Two underwater cameras hang side by side under a 5 mm aluminium shelf, held by two clamps 34 mm apart along their length. You are designing half of such a clamp; the same piece, turned over, must serve as the other half. That makes 80 a year.

Take the plane through both camera axes as datum. The shelf's underside is 32 mm above it. The axes are 92 mm apart. Where a clamp goes, each 56 mm housing has a waist 54 mm across and 16.4 mm wide. One M5 bolt comes down through the shelf, midway between the cameras.

Each camera weighs about 0.7 kg in air. The cameras can stand ahead of the bumper, so one may hit a wall head-on with the vehicle's full 220 N of thrust. The housings are anodised, and the clamp must not scratch them. Sea water.

Acetal won't scratch anodising, doesn't corrode and barely swells in water. The outline is a block with two arcs, so it is milled from plate and drilled.

It is 16 mm thick and drops into the 16.4 mm waist. In a head-on hit the waist's 1 mm shoulders push on the clamp's sides. With 110 N on each of the two clamps, that is about 1 MPa, so grip isn't needed to stop the camera sliding.

The block is 124 mm wide, narrower than the two cameras together. Its arcs still reach 16 mm past each camera's axis, where the opening between the halves is 44 mm, too small for a 54 mm waist to escape. This saves material outboard. One central bolt closes both grips.

Each half stops 0.5 mm short of the datum plane. The 1 mm gap between halves means the bolt squeezes the cameras, not plastic on plastic.

The part in FreeCAD (millimetres):

```python
"""Camera saddle. Half of a clamp that grips both cameras with one bolt."""

import FreeCAD as App
import Part
from FreeCAD import Vector

Y = Vector(0, 1, 0)
Z = Vector(0, 0, 1)
clamp_gap = 1
clearance_of = {2: 2.4, 3: 3.4, 4: 4.5, 5: 5.5, 6: 6.6, 8: 9, 10: 11}
cheek_t = 5
shelf_z = -71
camera_pitch = 92
camera_z = -108
clip_t = 16
clip_w = 124
camera_waist = 54
clip_h = shelf_z - cheek_t - camera_z

part = Part.makeBox(
    clip_w,
    clip_h - clamp_gap / 2,
    clip_t,
    Vector(-clip_w / 2, clamp_gap / 2, -clip_t / 2),
)
cameras = [
    Part.makeCylinder(camera_waist / 2, clip_t, Vector(x, 0, -clip_t / 2), Z)
    for x in (-camera_pitch / 2, camera_pitch / 2)
]
bolt = Part.makeCylinder(clearance_of[5] / 2, clip_h, Vector(0, 0, 0), Y)

result = part.cut(cameras + [bolt])
Part.show(result)
```
